Insulate the stator slots of a 200 V servo motor: twelve to a motor, 36,000 a year. The copper is needle-wound straight into the lined slot, so each tenth of a millimetre costs winding room.

Slot section, measured from the shaft's axis along the slot's centreline, with half widths: mouth at 38.5 mm, half width 1.5; widest point under the tooth shoes at 39.9 mm, half width 5.5; flat bottom at 55 mm, half width 9.6. Corners have a 0.5 mm radius.

The core is 60 mm long, and a plastic plate with the same slot shape adds 1.5 mm at each end. Each plate also has a skirt, 1 mm thick, that reaches 2.3 mm into the slot behind the liner; the core's slot is widened there to take it, so the liner's room stays the same. A wedge pushed in after winding will press on whatever lies under the tooth shoes; it needs at least 3 mm of overlap there on each side. The winding can reach 120 °C on a slow overload, where its thermal switches open, and is varnished at the end.

Winding room decides for film rather than a moulded sleeve: 0.25 mm of class F polyester laminate, good for 155 °C, insulates the slot and takes little of its width. The blank is die-cut and folded hot over a form, so it keeps the slot's shape while it is pushed in from the end.

It follows bottom and flanks, then folds inward under both tooth shoes as far as the slot's mouth. That covers the iron where the first turns lie and gives the wedge a lip of about 4 mm on each side to press on.

The folds have an inner radius of 0.3 mm and an outer one of 0.55 mm, just over the slot's 0.5 mm corners, so they seat without lifting the film.

Length is 60 + 2 × 1.5 = 63 mm, flush with both end plates. With the plates' skirts behind it, the creepage from the end turns to the iron is 1.5 + 2.3 = 3.8 mm. Varnish bonds the liner in place, so it needs no catches.

CAD program (FreeCAD, mm):

```python
"""Slot liner."""

from math import radians, sin, tan

import FreeCAD as App
import Part
from FreeCAD import Vector

STACK_X = 36
SHIELD_X = 91
SHEET = 0.5
SPIGOT_SHEETS = 5
CORE_X, CORE_END_X = STACK_X - SPIGOT_SHEETS * SHEET, SHIELD_X + SPIGOT_SHEETS * SHEET
CORE_L = CORE_END_X - CORE_X
TEETH = 12
TOOTH_W = 10
SLOT_MOUTH = 3
TOOTH_STEP = 360 / TEETH
SHOE_R = 40
SHOE_SLOPE = 20
YOKE_R = 55
LINER_T, LINER_BEND_R = 0.25, 0.3
INSULATOR_T = 1.5


def turned(point, angle):
    p = App.Rotation(Vector(0, 0, 1), angle).multVec(Vector(*point, 0))
    return p.x, p.y


def slot_side(r, inset=0):
    """A point on a tooth's flank, r from the axis, seen from the slot that lies along +x."""
    return turned((r, -TOOTH_W / 2 - inset), TOOTH_STEP / 2)


def both_sides(points):
    return [*points, *[(x, -y) for x, y in reversed(points)]]


def slot_wall(inset, mouth):
    """The corners of half a slot, inset from the iron: the shoe's tip, its root and the yoke."""
    root = slot_side(SHOE_R + inset * tan(radians(90 - SHOE_SLOPE - TOOTH_STEP / 2) / 2), inset)
    tip = (root[0] - (root[1] - mouth / 2) * tan(radians(SHOE_SLOPE)), mouth / 2)
    return [tip, root, (YOKE_R - inset, root[1] + (YOKE_R - inset - root[0]) * tan(radians(TOOTH_STEP / 2)))]


LINER_L = CORE_L + 2 * INSULATOR_T


def liner_fold(inset):
    """The liner's corners, inset from the iron; its lips fold under the shoes as far as the slot's mouth."""
    points = both_sides(slot_wall(inset, SLOT_MOUTH + 2 * (LINER_T - inset) * sin(radians(SHOE_SLOPE))))
    return [Vector(x, y, 0) for x, y in points]


def fillet_polyline(points, radius):
    """The edges of an open polyline with its inner corners rounded."""
    edges = []
    start = points[0]
    for before, corner, after in zip(points, points[1:], points[2:]):
        back = (before - corner).normalize()
        ahead = (after - corner).normalize()
        half = back.getAngle(ahead) / 2
        arc_start = corner + back * (radius / tan(half))
        arc_mid = corner + (back + ahead).normalize() * (radius / sin(half) - radius)
        arc_end = corner + ahead * (radius / tan(half))
        edges.append(Part.LineSegment(start, arc_start).toShape())
        edges.append(Part.Arc(arc_start, arc_mid, arc_end).toShape())
        start = arc_end
    edges.append(Part.LineSegment(start, points[-1]).toShape())
    return edges


outer, inner = liner_fold(0), liner_fold(LINER_T)
profile = Part.Wire([
    *fillet_polyline(outer, LINER_BEND_R + LINER_T),
    Part.LineSegment(outer[-1], inner[-1]).toShape(),
    *fillet_polyline(inner[::-1], LINER_BEND_R),
    Part.LineSegment(inner[0], outer[0]).toShape(),
])
liner = Part.Face(profile).extrude(Vector(0, 0, LINER_L))

result = liner
Part.show(result)
```
